A robot's waist hub is screwed both to a reducer's output and to a large slewing bearing. The heights never match exactly. Pulling the gap shut would strain both bearings, so a spacer must fill it.

- The gap is 2 mm nominal and is measured on each robot.
- Reducer output: flat face 250 across with an 80 bore. The hub's locating lip closes round it at 250.
- Eight M16 screws on a 200 circle pass through, each pulling 120 kN.
- One 20 mm pin stands on the same circle, 22.5° from a screw. It sets the angle between hub and reducer.
- A brake stop sends 5.8 kN m through the joint.

The joint is closed and indoors. 120 a year, one per robot.

Torque has to cross this joint by friction, so the spacer must be flat, hard-pressed and dry. At a cautious friction of 0.1 the screws hold 8 × 120 kN × 0.1 × 0.1 m = 9.6 kN m, against 5.8.

It is a ring, laser cut from 2.28 mm DC01 sheet and ground on both faces to the measured gap. The nominal 2 mm leaves 0.28 for grinding. It gets no oil, paint or plating.

The outside is 246, which stays 2 mm clear of the hub's lip all round. The bore is 150, so the ring has some 15 mm of land on both sides of the screw holes, and the pressure is 960 kN over 276 cm², or 35 MPa. Screw holes are 17.5. The pin's hole is 21, so that the shim never takes part in locating.

CAD program (build123d, mm):

```python
"""Hub shim. Ground to the gap that is measured between hub and reducer, so that the hub's screws strain neither bearing; it is fitted clean and dry."""

import math
from functools import cache
from build123d import *

CLEAR = {4: 4.5, 5: 5.5, 6: 6.6, 8: 9, 10: 11, 12: 13.5, 16: 17.5, 20: 22}
SHIM = 2
RV_OUT = 250
RV_OUT_PCD = 200
RV_BOLTS = 8
HUB_SCREW = 16
HUB_SHIM_BORE = 150
SHEAR_DOWEL = 20


def polar(radius, angle):
    return Vector(radius * math.cos(math.radians(angle)), radius * math.sin(math.radians(angle)))


def circle_of(pcd, count, start=0):
    return [polar(pcd / 2, start + 360 * k / count) for k in range(count)]


@cache
def turned(*points):
    """A solid of revolution about z from its half section (radius, z)."""
    with BuildPart() as solid:
        with BuildSketch(Plane.XZ):
            Polygon(*points, align=None)
        revolve(axis=Axis.Z)
    return solid.part


def holes(points, d):
    """Through holes along z."""
    with Locations(*points):
        Hole(d / 2)


RV_OUT_HOLES = circle_of(RV_OUT_PCD, RV_BOLTS)
HUB_DOWEL = polar(RV_OUT_PCD / 2, 180 / RV_BOLTS)


@cache
def make_washer(bore_d, od, t):
    return turned((bore_d / 2, 0), (od / 2, 0), (od / 2, t), (bore_d / 2, t))


with BuildPart() as shim:
    add(make_washer(HUB_SHIM_BORE, RV_OUT - 4, SHIM))
    holes(RV_OUT_HOLES, CLEAR[HUB_SCREW])
    holes([HUB_DOWEL], SHEAR_DOWEL + 1)

result = shim.part
```
